A tilting camera housing is split at y 0; this is its rear half. Datum: tilt axis x through the centre, y rearward, z up, in mm.

- Front half: radius 42.3, sides x ±19, underside z −12.3, walls about 2. It carries the whole right trunnion, with a 14 collar.
- Left trunnion, shared half and half: 11 across to x 22, bore 8, collar 14 x 0.4.
- Circuit board: rear face y −15.4; screws of 2 mm join both halves through it at (x, z) (12.6, 24) and (−12.6, −6.2).
- Heat sink on the board: 14 x 14 x 10 about z 12; up to 1.85 W must escape.
- Tilt: 5 degrees down to 70 up, inside a 43 radius shell. A fixed bridge begins at y 12.2, z −11.
- Upper stop: fixed ribs at x ±18.8, y 24.4, tops near z 1; 1 N m by hand.
- 50,000 a year.

The back must swing down past the bridge, so it cannot be a sphere. Its lower part is a drum of 12.3 mm radius about the tilt axis, which keeps its distance at every angle. Above it a flat back leans forward by 12.5 degrees. At 70 degrees up, this face lands on the two ribs with the side walls right over them; 1 N m there is about 47 N in all.

ABS moulding suits the shape, with 1.8 to 2 mm walls drawn along y. A 1.2 mm lip fits inside the front half and aligns the seam. Half the hollow trunnion is moulded on the left, so wires can be laid in before closing. On the right a round relief clears the front half's collar.

Two towers reach forward to the circuit board and clamp it. Their screws sit deep in wells, clear of everything that the back swings past. Twelve slots of 1.6 x 13 mm behind the heat sink let warm air out.

CAD program (CadQuery, mm):

```python
"""Ball rear."""

import math
import cadquery as cq

FAR = 70  # reaches past any piece
FINE_DRAFT = 0.6
WALL = 1.6
CLEAR = 2.3
WELL, TOWER = 4.2, 6.4  # bore and outside of a sunk screw's tower
SLIP = 0.15
TRUNNION_D, TRUNNION_BORE, TRUNNION_X, COLLAR_D, COLLAR = 11, 8, 22, 14, 0.4
BALL_R, BALL_WALL = 42.3, 2
BALL_HALF, BALL_BOTTOM, BALL_SIDE, BACK_LEAN = 19, -12.3, 1.8, 12.5
VENT, VENTS, VENT_PITCH, VENT_Z = (1.6, 13), (6, 2), (3, 15), 19.5  # in the ball's back
BALL_LIP = 1.2
MAIN_Y = -15.4
LID_SCREWS = [(12.6, 24), (-12.6, -6.2)]  # x, z


def slope(degrees):
    return math.tan(math.radians(degrees))


def rod(at, way, d, length, draft=0):
    """A post or a hole, d across at `at`, that narrows along `way` by the draft (widens, if negative)."""
    at, way = cq.Vector(*at), cq.Vector(*way)
    if draft:
        return cq.Solid.makeCone(d / 2, d / 2 - length * slope(draft), length, at, way)
    return cq.Solid.makeCylinder(d / 2, length, at, way)


def ball_back(inset):
    """All that lies in front of the ball's back: a drum about the tilt axis, and a plane that leans on it."""
    r = -BALL_BOTTOM - inset
    lean = math.radians(BACK_LEAN)
    middle = (r * math.sqrt(0.5), -r * math.sqrt(0.5))
    high = (r * math.cos(lean), r * math.sin(lean))
    top = (high[0] - FAR * math.sin(lean), high[1] + FAR * math.cos(lean))
    return (
        cq.Workplane("YZ", origin=(-FAR, 0, 0))
        .moveTo(0, -r)
        .threePointArc(middle, high)
        .lineTo(*top)
        .lineTo(-FAR, top[1])
        .lineTo(-FAR, -r)
        .close()
        .extrude(2 * FAR)
    )


def ball_bounds(inset):
    """Between the ball's flat sides, drafted away from the seam, and within its back."""
    half, run = BALL_HALF - inset, FAR * slope(FINE_DRAFT)
    sides = (
        cq.Workplane("XY", origin=(0, 0, -FAR))
        .polyline([(-half, 0), (half, 0), (half - run, FAR), (run - half, FAR)])
        .close()
        .extrude(2 * FAR)
    )
    return sides.intersect(ball_back(inset))


def ball_solid(hollow=False):
    """The rear half of the ball, or its hollow."""
    globe = cq.Workplane(cq.Plane((0, 0, 0), (0, 0, -1), (1, 0, 0))).sphere(BALL_R - BALL_WALL * hollow)
    return globe.intersect(ball_bounds(BALL_SIDE * hollow))


def ball_lip():
    """The inner half of the wall, in front of the seam, but for the trunnions."""
    def outline(inset, r):
        bounds = cq.Workplane("XY", origin=(0, 0, BALL_BOTTOM + inset)).box(
            2 * (BALL_HALF - inset), 2 * FAR, 2 * FAR, centered=(True, True, False)
        )
        return cq.Workplane("XZ").circle(r).extrude(BALL_LIP).intersect(bounds)

    lip = outline(BALL_SIDE / 2, BALL_R - BALL_WALL / 2).cut(outline(BALL_SIDE, BALL_R - BALL_WALL))
    return lip.cut(cq.Workplane("XY").box(2 * FAR, 2 * FAR, COLLAR_D))


def trunnion():
    """The rear half of the left one, with its thrust collar."""
    wall, collar = BALL_HALF - BALL_SIDE, BALL_HALF + COLLAR
    return (
        cq.Workplane("XZ")
        .polyline([
            (wall, 0),
            (wall, -COLLAR_D / 2),
            (collar, -COLLAR_D / 2),
            (collar, -TRUNNION_D / 2),
            (TRUNNION_X, -TRUNNION_D / 2),
            (TRUNNION_X, 0),
        ])
        .close()
        .revolve(180, (0, 0, 0), (1, 0, 0))
    )


def trunnion_bore():
    """The wires' way."""
    return rod((BALL_HALF - 4, 0, 0), (1, 0, 0), TRUNNION_BORE, 10)


rear = (
    ball_solid()
    .cut(ball_solid(hollow=True))
    .union(ball_lip())
    .union(trunnion())
    .cut(trunnion_bore())
    .cut(rod((1 + BALL_SIDE - BALL_HALF, 0, 0), (-1, 0, 0), COLLAR_D + SLIP, 5))
)
for x, z in LID_SCREWS:
    tower = ball_back(BALL_SIDE / 2).intersect(
        cq.Workplane(obj=rod((x, MAIN_Y, z), (0, 1, 0), TOWER, 30, -FINE_DRAFT))
    )
    rear = (
        rear.union(tower)
        .cut(rod((x, MAIN_Y + WALL, z), (0, 1, 0), WELL, 30, -FINE_DRAFT))
        .cut(rod((x, MAIN_Y, z), (0, 1, 0), CLEAR, 3))
    )

# vents behind the heat sink
vents = (
    cq.Workplane("XZ")
    .center(0, VENT_Z)
    .rarray(*VENT_PITCH, *VENTS)
    .slot2D(VENT[1], VENT[0], 90)
    .extrude(BALL_BOTTOM)
)

result = rear.cut(vents)
```
